A cap closes each end of a gas valve's bore, and the joint between them needs a seal.

- Both faces are 45 mm square and flat. The cap's has 1 mm corner radii, the valve's has sharp corners.
- Four M6 screws at (±16, ±16) mm from the bore's axis.
- The bore is 28 mm, bevelled to 30 mm at the face. A spigot on the cap, 27.6 mm across, passes through the joint into it.
- The tightened joint is 0.8 mm thick; the cap's depth is reckoned from that.
- Natural gas that may carry oil, swinging between 0 and 8.6 bar at every stroke.
- Two per pump, so 4,000 a year.

Oily gas points to nitrile, and a flat joint to plain sheet cut on a steel-rule die. At 1 mm thick, the sheet is squeezed by 20% when the joint closes to 0.8 mm.

The outline follows the 45 mm square, so the cap is supported out to its edges. It can still tilt, since rubber gives and no metal stops the cap at 0.8 mm: the screws must be tightened crosswise, a little at a time, until the gap is 0.8 mm all round. The centre hole is 29 mm, which clears the spigot by 0.7 mm all round. The screw holes are 6.6 mm. Between a screw hole and the centre hole there remains 22.6 - 14.5 - 3.3 = 4.8 mm of rubber, and 3.2 mm to the outer edge. Both are wide enough to cut cleanly and to handle without tearing.

The gasket is the same either way up and at each quarter turn, so it cannot be fitted wrongly.

CAD program (OpenSCAD, mm):

```openscad
// End gasket.

$fn = 96;

CLEAR_6 = 6.6;
GASKET = 1;

SQUARE = 45;
CAP_SCREWS = [for (x = [-16, 16], y = [-16, 16]) [x, y]];
SLEEVE_D = 28;
CORNER_R = 1;

linear_extrude(GASKET)
    difference() {
        offset(r = CORNER_R)
            square(SQUARE - 2 * CORNER_R, center = true);

        circle(d = SLEEVE_D + 1);

        for (p = CAP_SCREWS)
            translate(p)
                circle(d = CLEAR_6);
    }
```
